- Datum: centre of the product, z 0 on the arms' upper faces, mm.
- The job is to hold down the four arms of a small quadcopter in their moulded base and tie them together across the middle.
- Arms: 2.5 square tubes with 0.3 walls, on the diagonals, inner ends 14 out. Wires leave the ends in a bundle 1.7 wide and turn upward.
- Base: channel tops at z −0.1. Each channel ends in a shoulder, 13 to 14 out and as high, with a notch 1.8 wide for the wires, open at the top. Bosses 2.8 in diameter rise to z 0.5, 17.3 out and 3 either side of each arm, piloted for 1.2 x 5 screws with 2.0 heads.
- Moulding scatter of both pieces together: ±0.14 over the widest pair of bosses, 35.1 apart.
- Keep clear of connectors at x ±13.6 to ±16.8, y within ±7.2, and of a cover whose inside is an oval 38.5 x 47.8 at z 2.
- Each arm pushes inward with about 32 N in a hard landing, 3 N in flight.
- 50,000 a year.

Each arm's push has to cross to the opposite one, so the piece is a square frame of four bars, 2.4 mm wide and 1.8 thick, with an ear at each corner over an arm. The bars run inside the connectors. ABS, injection moulded, suits the volume and shrinks like other small ABS mouldings.

The eight boss seats decide the fit. They are 3.0 mm across and 0.6 deep on 2.8 mm bosses, so a pair can be wrong by about 0.18 mm and still go on, against the expected 0.14. The price is about 0.1 mm of slip before the bosses bear in a hard landing. Around each seat I keep 0.9 mm of wall. The screw holes are 1.4 mm.

At each arm's end a small tab, 1.4 wide and 0.35 deep, hangs down to keep the wires off the tube's cut upper edge. It stops 0.2 mm short of the tube, so it can't land on the arm.

The part in CadQuery (millimetres):

```python
"""Arm clamp."""

from functools import cache
import cadquery as cq

WALL = 1.0
PACK_WALL = 0.9
PLAY = 0.2  # between moulded pieces that slide
CLEAR_D = 1.4
BOTH = (1, -1)
ARM_SIDE = 2.5
ARM_START = 14.0  # from the centre
WIRE_WAY = 1.8  # narrower than the bore of the arm, to keep the wires off its cut edge
SOCKET_R = (ARM_START - WALL, 20.5)
SOCKET_W = 4.7
CLAMP_T = 1.8
CLAMP_SCREW_R = 17.3
CLAMP_SCREW_PITCH = 6.0
CLAMP_BOSS_D, CLAMP_SPIGOT_H = 2.8, 0.6  # the bosses stand on into the clamp, and take its thrust
CLAMP_SEAT_D = CLAMP_BOSS_D + PLAY
BRACE_AT, BRACE_W = 11.0, 2.4  # the clamp's four bars


def clamp_screws():
    """Both screws of the arm that lies along x."""
    return [(CLAMP_SCREW_R, side * CLAMP_SCREW_PITCH / 2) for side in BOTH]


@cache
def make_arm_clamp():
    """Squeezes the four arms into their channels. Its bars are the top chord of the hub, whose floor is the bottom one."""
    outer = 2 * BRACE_AT + BRACE_W
    inner = 2 * BRACE_AT - BRACE_W
    pad_w = CLAMP_SEAT_D + 2 * PACK_WALL

    sockets = (
        cq.Workplane("XY")
        .polarArray(sum(SOCKET_R) / 2, 45, 360, 4)
        .rect(SOCKET_R[1] - SOCKET_R[0], SOCKET_W - PLAY)
        .extrude(CLAMP_T)
        .edges("|Z")
        .fillet(0.6)
    )
    pads = (
        cq.Workplane("XY")
        .polarArray(CLAMP_SCREW_R, 45, 360, 4)
        .slot2D(CLAMP_SCREW_PITCH + pad_w, pad_w, 90)
        .extrude(CLAMP_T)
    )
    blank = cq.Workplane("XY").rect(outer, outer).extrude(CLAMP_T).union(sockets).union(pads)

    # out and back in, which rounds the inside corners of the outline
    clamp = (
        blank.faces(">Z")
        .wires()
        .toPending()
        .offset2D(WALL)
        .offset2D(-WALL)
        .extrude(-CLAMP_T, combine=False)
    )

    # the sockets cut off the corners of the window
    corners = (
        cq.Workplane("XY")
        .rect(2 * SOCKET_R[0], 2 * SOCKET_R[0])
        .extrude(CLAMP_T)
        .rotate((0, 0, 0), (0, 0, 1), 45)
    )
    window = (
        cq.Workplane("XY")
        .rect(inner, inner)
        .extrude(CLAMP_T)
        .intersect(corners)
        .edges("|Z")
        .fillet(WALL)
    )
    clamp = clamp.cut(window)

    screws = (
        cq.Workplane("XY")
        .pushPoints(clamp_screws())
        .circle(CLAMP_SEAT_D / 2)
        .extrude(CLAMP_SPIGOT_H)
        .pushPoints(clamp_screws())
        .circle(CLEAR_D / 2)
        .extrude(CLAMP_T)
    )
    # keeps the wires off the arm's upper edge
    lip_h = (ARM_SIDE - WIRE_WAY) / 2
    lip = (
        cq.Workplane("XY")
        .box(ARM_START - SOCKET_R[0] - PLAY, WIRE_WAY - 2 * PLAY, lip_h, centered=(False, True, False))
        .translate((SOCKET_R[0], 0, -lip_h))
    )
    for angle in (45, 135, 225, 315):
        clamp = clamp.cut(screws.rotate((0, 0, 0), (0, 0, 1), angle))
        clamp = clamp.union(lip.rotate((0, 0, 0), (0, 0, 1), angle))
    return clamp


result = make_arm_clamp()
```
